A 254 mm nylon propeller on a drone's right front motor has to be clamped to the shaft, and users take it off to pack.

- Shaft: M5 × 0.8, right-hand thread, standing 7 mm out of the propeller's hub.
- Hub: 16 mm across, flat front face, 5.05 mm bore.
- The hub is driven by friction alone: 0.32 N·m at 11,000 rpm.
- A common spanner must fit.
- The nut faces the airstream at 18 m/s, outdoors.
- Quantity: 120 a year.

The nut must clamp hard enough to drive the hub, run true at 11,000 rpm and weigh little at the end of the shaft. I turn it from 6061-T6 hexagon bar and anodise it blue. Turning and tapping in line with the axis keep it balanced, and the bar brings the flats.

With friction of 0.2 on both hub faces, at radii of about 6 and 4 mm, 320 / (0.2 × 10) = 160 N of clamping carries the torque. The 10 mm hexagon presses on about 67 mm² of nylon, which gives 2.4 MPa and leaves room to tighten further.

The thread is 8 mm deep and its core hole 10 mm, so the 7 mm of shaft never bottoms before the nut clamps. The flats are 4 mm high and take a 10 mm spanner. Ahead of them the body is 9 mm round and curves to a blunt point at 18 mm, to part the air.

The model, in build123d:

```python
"""Right propeller nut."""

from build123d import *

SHAFT_D = 5
NUT_FLATS, NUT_HEX, NUT_D, NUT_LENGTH, NUT_THREAD = 10, 4, 9, 18, 8


def post(places, d, z0, z1, mode=Mode.ADD):
    """Cylinders along the z of each place, in the open part."""
    with Locations(*((p if isinstance(p, Location) else Pos(*p)) * Pos(0, 0, (z0 + z1) / 2) for p in places)):
        Cylinder(d / 2, abs(z1 - z0), mode=mode)


def bore(places, d, z0, z1):
    post(places, d, z0, z1, Mode.SUBTRACT)


NUT_TIP = [(NUT_D / 2, 9), (3.3, 14), (0.8, NUT_LENGTH)]  # three points of the pointed end's arc

with BuildPart() as nut:
    with BuildSketch(Plane.XZ):
        with BuildLine():
            Polyline(NUT_TIP[2], (0, NUT_LENGTH), (0, 0), (NUT_FLATS, 0), (NUT_FLATS, NUT_HEX), (NUT_D / 2, NUT_HEX), NUT_TIP[0])
            ThreePointArc(*NUT_TIP)
        make_face()
    revolve(axis=Axis.Z)
    with BuildSketch():
        RegularPolygon(NUT_FLATS / 2, 6, major_radius=False)
    extrude(amount=NUT_LENGTH, mode=Mode.INTERSECT)
    bore([(0, 0)], SHAFT_D, 0, NUT_THREAD)
    bore([(0, 0)], 4.2, 0, NUT_THREAD + 2)

result = nut.part
```
